In a two-finger gripper one servo moves both fingers. I need the link that the servo turns: it swings one finger and drives an opposite link the other way at the same speed.

Datum: the link's pivot axis, z = 0 at 0.3 mm below the upper end of its room, z running down toward the servo. A fixed 3 mm pin lies on the axis. The opposite link's pivot is 24 mm away. The finger's pivot is a 4 mm shoulder screw, 43 mm from the axis, in a fork 18.6 mm high.

The room is 18.6 mm high, from z = −0.3 to 18.3. Below it is a palm plate with a 20.3 mm hole. In that hole the servo's horn, 19.5 mm across, has its face at z = 20.8, with M2 threads 4.3 mm deep on a 14 mm circle, every 90°.

Torque is 1 Nm, 1.5 Nm at most; swing 86°. Light weight matters. Classroom use, 400 a year.

Arm, gear and servo coupling in one piece leave no joint between them to work loose. At 400 a year I have it printed in PA12 powder, which needs no tool, with both pivots reamed afterwards, to 3.05 mm for the pin and 4 mm for the screw.

Equal and opposite motion on 24 mm centres calls for equal gears of 24 mm pitch diameter. I use 16 teeth of module 1.5, coarse enough for a printed surface, with 0.3 mm of backlash. Half the peak torque crosses the mesh when both fingers press alike, but all of it when the opposite finger alone is stopped: 1.5 / 0.012 = 125 N. At a tooth's tip the push slants, and 113 N of it bends the tooth on a lever of 3.2 mm. The root is 2.16 mm thick. A gear 9.5 mm high would be lighter, but its root would see 113 × 3.2 × 6 / (9.5 × 2.16²) = 49 MPa, and printed PA12 breaks at about 48 MPa. So I make the gear 13.5 mm high, which brings the root down to 113 × 3.2 × 6 / (13.5 × 2.16²) = 34 MPa. The opposite link's teeth take the same push, so I ask its designer for the same gear height, from z = 4.5 to 18. The screw heads bear at z = 4.5, and M2 × 20 screws reach 3.7 mm into the horn. A gear of the full 18 mm would sink the heads in pits that leave only 1 mm of plastic behind working teeth. As 34 MPa leaves a reserve of just 1.4, a first pair must still be stalled at 1.5 Nm with the opposite finger alone held.

The arm is 7 mm wide with 9 mm eyes. It is 18 mm high, which leaves 0.3 mm of play at each end of its room.

A 19 mm boss reaches down through the palm to the horn. Three M2 screws, with their heads on the gear's upper face, clamp it there. The fourth hole is left out because the arm covers it.

The part in CadQuery (millimetres):

```python
"""Drive link."""

from math import acos, cos, degrees, pi, radians, sin, tan
import cadquery as cq

CLEAR = {2: 2.4, 2.5: 2.9, 3: 3.4, 4: 4.5, 5: 5.5, 8: 9}
PALM_T = 4.5
LINK_H = 18
PLAY = 0.3
LINK_L = 43
LINK_W = 7
LINK_EYE = 9
PIVOT = 4
PIN_RUN = 3.05
GEAR_MODULE, GEAR_TEETH, GEAR_H, BACKLASH = 1.5, 16, 13.5, 0.3
HORN = (19.5, 2, 2.3)
HORN_PCD = 14
HORN_ANGLES = (90, 180, 270)


def polar(r, angle):
    return (r * cos(radians(angle)), r * sin(radians(angle)))


def ring_of(r, angles):
    return [polar(r, a) for a in angles]


def spread(count, start=0):
    return [start + k * 360 / count for k in range(count)]


def pegs(d, z0, z1, spots):
    """Upright cylinders from z0 to z1, to add as bosses or cut as holes."""
    return cq.Workplane("XY", origin=(0, 0, z0)).pushPoints(spots).circle(d / 2).extrude(z1 - z0)


def gear_outline(plane, phase):
    """Involute teeth of 20 degrees, the first at that angle."""
    pitch = GEAR_MODULE * GEAR_TEETH / 2
    base, tip, root = pitch * cos(radians(20)), pitch + GEAR_MODULE, pitch - 1.25 * GEAR_MODULE

    def half(r):
        roll = acos(min(base / r, 1))
        return degrees((pi * GEAR_MODULE - BACKLASH) / (4 * pitch) + tan(radians(20)) - radians(20) - tan(roll) + roll)

    sk = plane.moveTo(*polar(root, phase - half(base)))
    for a in spread(GEAR_TEETH, phase):
        sk = (
            sk.lineTo(*polar(base, a - half(base)))
            .threePointArc(polar(pitch + 0.2, a - half(pitch + 0.2)), polar(tip, a - half(tip)))
            .lineTo(*polar(tip, a + half(tip)))
            .threePointArc(polar(pitch + 0.2, a + half(pitch + 0.2)), polar(base, a + half(base)))
            .lineTo(*polar(root, a + half(base)))
            .lineTo(*polar(root, a + 360 / GEAR_TEETH - half(base)))
        )
    return sk.close()


def inner_link(phase):
    """Straight link with a gear at its root; z = 0 is its top."""
    gear = gear_outline(cq.Workplane("XY", origin=(0, 0, LINK_H - GEAR_H)), phase).extrude(GEAR_H)
    return (
        cq.Workplane("XY")
        .center(LINK_L / 2, 0)
        .rect(LINK_L, LINK_W)
        .extrude(LINK_H)
        .union(pegs(LINK_EYE, 0, LINK_H, [(0, 0), (LINK_L, 0)]))
        .union(gear)
        .cut(pegs(PIVOT, 0, LINK_H, [(LINK_L, 0)]))
    )


horn = LINK_H + PLAY + PALM_T - HORN[1]
result = (
    inner_link(0)
    .union(pegs(HORN[0] - 0.5, LINK_H, horn, [(0, 0)]))
    .cut(pegs(PIN_RUN, 0, horn, [(0, 0)]))
    .cut(pegs(CLEAR[2], LINK_H - GEAR_H, horn, ring_of(HORN_PCD / 2, HORN_ANGLES)))
)
```
